- Clamps the inner rings of two 30 × 47 × 9 bearings on the sleeve of a turning belt pulley, in a robot's lift.
- Sleeve: 30 mm, threaded M30 × 1.5. The thread ends 1.5 mm short of the rings' lower face, and the sleeve ends 7 mm below that face.
- The nut turns with the sleeve at 150 rpm inside a fixed bore of 42 mm. It must touch only the inner rings; the outer rings begin at 41.5 mm.
- Clamping force: 3 kN. The rack's weight goes through the pulley's own shoulder and not through this nut.
- Tightened from below, where the bore leaves no room for a spanner round the outside.
- 4,000 a year.

Standard lock nuts have slots round the rim for a hook spanner, and here the 42 mm bore closes them off. This one is a plain ring of 41 mm, which leaves 0.5 mm all round and stays inside the outer rings. Two 2.5 mm holes, 3 mm deep on a 35.5 mm circle in its lower face, take a pin spanner.

It is 6 mm thick, so it stays within the sleeve's 7 mm. About 4.5 mm of thread engages, three turns. The clamping force shears it at roughly 3,000 / (π × 30 × 4.5 / 2) = 14 MPa.

It is turned from C45 and blackened. Thread and bearing face are cut in one chucking, because a face out of square would tilt the rings. Medium threadlocker keeps it from working loose.

The model, in build123d:

```python
"""Lock nut."""

from functools import cache
from math import cos, radians, sin
from build123d import *

NUT_BEARING = (30, 47, 9)


def ring(r, count, start=0):
    return [(r * cos(radians(start + 360 * k / count)), r * sin(radians(start + 360 * k / count))) for k in range(count)]


def outline(points, plane=Plane.XY):
    """A closed sketch; a point's third number rounds that corner."""
    with BuildSketch(plane) as sketch:
        Polygon(*[p[:2] for p in points], align=None)
        for x, y, r in (p for p in points if len(p) > 2):
            fillet(sketch.vertices().sort_by_distance((x, y, 0))[0], r)
    return sketch.sketch


def turned(profile):
    """The half section (radius, height) of a round piece."""
    return outline(profile, Plane.XZ)


def drill(plane, points, d, depth):
    with Locations(plane), Locations(*points):
        Hole(d / 2, depth)


def chamfered(points, *corners, size=0.5):
    """A half section with these corners, given by their place in the list, broken at 45 degrees."""
    result = []
    for k, p in enumerate(points):
        near = (points[k - 1], points[(k + 1) % len(points)])
        result += [tuple(Vector(p) + (Vector(q) - Vector(p)).normalized() * size)[:2] for q in near] if k in corners else [p]
    return [(round(r, 4), round(z, 4)) for r, z in result]


LOCK_NUT, LOCK_PINS = (41, 6), ring(17.75, 2)


def lock_nut_section(stock=0):
    (d, t), bore = LOCK_NUT, NUT_BEARING[0] / 2 - stock
    return chamfered([(bore, 0), (d / 2, 0), (d / 2, t), (bore, t)], 1, 2)


@cache
def make_lock_nut():
    """Slim enough to turn inside the bearing block's shoulder; it clamps the inner rings, and a pin spanner turns it."""
    with BuildPart() as lock:
        revolve(turned(lock_nut_section()), Axis.Z)
        drill(Plane.XY, LOCK_PINS, 2.5, 3)
    return lock.part


result = make_lock_nut()
```
